- Takes an engine's belt drive and passes it to three freewheels on a helicopter gearbox's input shaft.
- Belt: HTD, 8 mm pitch, 50 wide. The driving pulley has 32 teeth, and a guide ring at each end, 54 apart, to keep the belt on; this one must turn at half its speed, 3,150 rpm.
- Freewheels: three side by side, each 62 outside and 16 wide, with keyways 8 wide and 2.5 deep. The common key is 7 high.
- A keeper ring, 54 inside and 82 outside, goes on one end with four M4 screws on a 71 circle.
- Torque 124 N m, pulsing. The belt pulls with 1.5 kN plus pretension.
- It runs warm, and abrasive belt dust is present.
- Ten a year.

Half speed means 64 teeth, which makes the pulley 161.6 mm across. Steel would be heavy at that size, so it is turned from 7075, with the grooves milled and the keyway broached. Hard anodising protects the teeth from belt dust. The bore, keyway and threads are masked: a usual coat of 0.05 mm would narrow the bore by as much, and more than double the freewheels' 0.04 mm interference.

The rim is 54 mm wide, 2 mm more than the belt on each side. The freewheels press into a 61.96 mm bore against a 2 mm lip. Aluminium grows more than steel when warm and will loosen its grip, so the key carries the torque then, and the keeper ring holds them endwise. The hub is 80 mm across, which leaves 4.2 mm over the keyway. The keyway is 4.8 mm deep, which gives the key 0.3 mm of play: at 4.5 mm, it and the freewheels' 2.5 mm would just equal the key's 7 mm, and a full-height key would press on the freewheels' rings.

Between hub and rim only an 8 mm web remains, in the middle of the width so that the belt's pull doesn't tip the rim. Six 25 mm holes lighten it further.

The part in CadQuery (millimetres):

```python
"""Main pulley."""

import math
import cadquery as cq


def sind(a):
    return math.sin(math.radians(a))


def cosd(a):
    return math.cos(math.radians(a))


def tand(a):
    return math.tan(math.radians(a))


def polar(r, a):
    return r * cosd(a), r * sind(a)


def bolt_circle(pcd, count, start=0):
    return [polar(pcd / 2, start + 360 * k / count) for k in range(count)]


PITCH = {3: 0.5, 4: 0.7, 5: 0.8, 6: 1, 8: 1.25, 10: 1.5, 12: 1.75}
TAP_DRILL = {3: 2.5, 4: 3.3, 5: 4.2, 6: 5, 8: 6.8, 10: 8.5, 12: 10.2}
LEAD = 0.5  # lead-in chamfer


def turned(*points):
    """A turned piece, from the (diameter, z) points of its half section."""
    return (
        cq.Workplane("XZ")
        .polyline([(d / 2, z) for d, z in points])
        .close()
        .revolve(360, (0, 0), (0, 1))
    )


def tapped(body, spots, size, depth, z):
    """Blind threads down from height z, drilled three pitches deeper."""
    core, floor = TAP_DRILL[size], depth + 3 * PITCH[size]
    tool = turned((0, 0), (size, 0), (size, -depth), (core, -depth), (core, -floor), (0, -floor - core / 2 / tand(59)))
    for x, y in spots:
        body = body.cut(tool.translate((x, y, z)))
    return body


MAIN_TEETH = (32, 64)
BELT_PITCH = 8


def pitch_radius(teeth):
    return teeth * BELT_PITCH / 2 / math.pi


SPRAG_Z = 76
SPRAG = (30, 62, 16)
SPRAGS = 3
SPRAG_L = SPRAGS * SPRAG[2]
BELT_LAND = 0.686
GROOVE_D = 5.2
GROOVE_SUNK = 0.85
TOOTH_TIP_R = 0.8
MAIN_PULLEY_Z = 74
MAIN_PULLEY_W = 54
MAIN_WEB = 8
MAIN_WEB_HOLES = bolt_circle(114, 6)
MAIN_RIM, MAIN_HUB, SPRAG_GRIP, SPRAG_KEYWAY = 148, 80, 0.04, (2.5, 4.8)  # the outer key's depth in the freewheels and in the hub, with 0.3 of play over its height of 7
SPRAG_SEAT, SPRAG_LIP, SPRAG_SCREWS = SPRAG_Z - MAIN_PULLEY_Z, 54, bolt_circle(71, 4, 45)
MAIN_HUB_TOP = SPRAG_SEAT + SPRAG_L


def pulley_d(teeth):
    return 2 * (pitch_radius(teeth) - BELT_LAND)


def toothed_outline(teeth):
    """Round grooves that run into the lands with rounded tips."""
    r, groove, reach = pulley_d(teeth) / 2, GROOVE_D / 2, GROOVE_D / 2 + TOOTH_TIP_R
    g, t = r - GROOVE_SUNK, r - TOOTH_TIP_R
    a = math.degrees(math.acos((g * g + t * t - reach * reach) / (2 * g * t)))
    land, centre = cq.Vector(*polar(r, a)), cq.Vector(*polar(t, a))
    flank = centre + (cq.Vector(g, 0) - centre) * (TOOTH_TIP_R / reach)
    tip = centre + (land + flank - centre * 2).normalized() * TOOTH_TIP_R

    def at(x, y, k):
        turn = 360 * k / teeth
        return x * cosd(turn) - y * sind(turn), x * sind(turn) + y * cosd(turn)

    wire = cq.Workplane("XY").moveTo(land.x, -land.y)
    for k in range(teeth):
        wire = (
            wire.threePointArc(at(tip.x, -tip.y, k), at(flank.x, -flank.y, k))
            .threePointArc(at(g - groove, 0, k), at(flank.x, flank.y, k))
            .threePointArc(at(tip.x, tip.y, k), at(land.x, land.y, k))
            .threePointArc(polar(r, 360 * (k + 0.5) / teeth), at(land.x, -land.y, k + 1))
        )
    return wire.close()


w = MAIN_PULLEY_W
seat_d = SPRAG[1] - SPRAG_GRIP
key_reach = SPRAG[1] / 2 + SPRAG_KEYWAY[1]

bore = turned(
    (0, 0),
    (SPRAG_LIP + 2 * LEAD, 0),
    (SPRAG_LIP, LEAD),
    (SPRAG_LIP, SPRAG_SEAT),
    (seat_d, SPRAG_SEAT),
    (seat_d, MAIN_HUB_TOP),
    (MAIN_RIM, MAIN_HUB_TOP),
    (MAIN_RIM, w),
    (0, w),
)
keyway = cq.Workplane("XY").box(key_reach, 8, w, centered=(False, True, False))
recess = cq.Workplane("XY").circle(MAIN_RIM / 2).circle(MAIN_HUB / 2).extrude((w - MAIN_WEB) / 2)
web_holes = cq.Workplane("XY").pushPoints(MAIN_WEB_HOLES).circle(25 / 2).extrude(w)

part = (
    toothed_outline(MAIN_TEETH[1])
    .extrude(w)
    .cut(bore)
    .cut(keyway)
    .cut(recess)
    .cut(recess.translate((0, 0, (w + MAIN_WEB) / 2)))
    .cut(web_holes)
)
result = tapped(part, SPRAG_SCREWS, 4, 10, MAIN_HUB_TOP)
```
